- A fixed pointer against which a fitter sets the zero of a robot's last axis by eye.
- Datum: that axis, vertical, and the flat underside of a gear case beside it.
- The underside has an M4 thread 83 mm from the axis and 9 mm to the side of the centre plane.
- A fixed reducer flange, 136 mm across, lies between 3 and 21 mm below the underside.
- The turning tool flange, 100 mm across, starts 34 mm below. A turning sensor body, 164 mm across, starts 49 mm below.
- The pointer has to end close above these turning pieces without touching them.
- No load but a knock from a hand.
- Welding spatter and wiping cloths; it must stay legible.
- 60 pieces a year.

The pointer has to come down past a reducer flange of 68 mm radius and still be seen next to what turns. A small angle does it: a foot under the gear case and a tab that hangs 2 mm outside the flange.

The tab ends 29 mm below the case. That is 5 mm above the level of the tool flange and 20 mm above the sensor, so nothing touches in a full turn. It is 12 mm wide, with straight edges to sight along. An edge alone shows no zero, and neither the tool flange nor the sensor comes with a line to set it against. So I ask the sensor's designer for one, to be scribed at assembly: 30 mm long, on the sensor's upper face, from the tool flange out to the rim, in line with the tab's edge 3 mm from the centre plane. The fitter scribes it through the paint into the metal, with the tab tight and the axis at its measured zero; until then the pointer is of no use. The line lies 20 mm below the tab, so the fitter has to sight from where edge and line run on as one straight line. They do so only once in a turn: 1° off, the line passes 1.2 mm beside the edge. The axis can go a full turn either way from its zero, so the fitter first sees that the hoses to the head are not wound up. A new sensor needs a new line.

The foot is 20 mm long. Its 4.5 mm hole leaves the button head clear of the bend, and its play lets the fitter shift the tab a little before tightening.

I use 1.5 mm stainless 304, laser-cut, folded once and tumbled. Bare metal has no paint for spatter to burn, and it wipes clean.

The part in CadQuery (millimetres):

```python
"""T mark. The turning axis is x = y = 0; the case's underside, which the foot lies against, is z = -131."""

import cadquery as cq

CLEAR = {3: 3.4, 4: 4.5, 5: 5.5, 6: 6.6, 8: 9, 10: 11, 12: 13.5, 16: 17.5, 20: 22}

T_GEAR_FLANGE = 68      # radius
CHANNEL_THICK = 1.5
T_MARK_X, T_MARK = (3, 15), [(-T_GEAR_FLANGE - 2, -160), (-T_GEAR_FLANGE - 2, -131), (-90, -131)]     # the T axis is zeroed against this tab: its edge at x = 3 is sighted on a line scribed on the sensor
T_MARK_BOLT = (sum(T_MARK_X) / 2, -83, T_MARK[1][1])
T_MARK_BOLT_SIZE = 4


def make_t_mark():
    (y, bottom), (_, top), (end, _) = T_MARK
    inner_y, inner_z = y - CHANNEL_THICK, top - CHANNEL_THICK
    return (
        cq.Workplane("YZ", origin=(T_MARK_X[0], 0, 0))
        .polyline([*T_MARK, (end, inner_z), (inner_y, inner_z), (inner_y, bottom)])
        .close()
        .extrude(T_MARK_X[1] - T_MARK_X[0])
        # the bend
        .edges("|X and >Y and >Z")
        .fillet(2 * CHANNEL_THICK)
        .edges(cq.selectors.NearestToPointSelector((sum(T_MARK_X) / 2, inner_y, inner_z)))
        .fillet(CHANNEL_THICK)
        # the screw's clearance hole
        .faces(">Z")
        .workplane(origin=T_MARK_BOLT)
        .hole(CLEAR[T_MARK_BOLT_SIZE])
    )


result = make_t_mark()
```
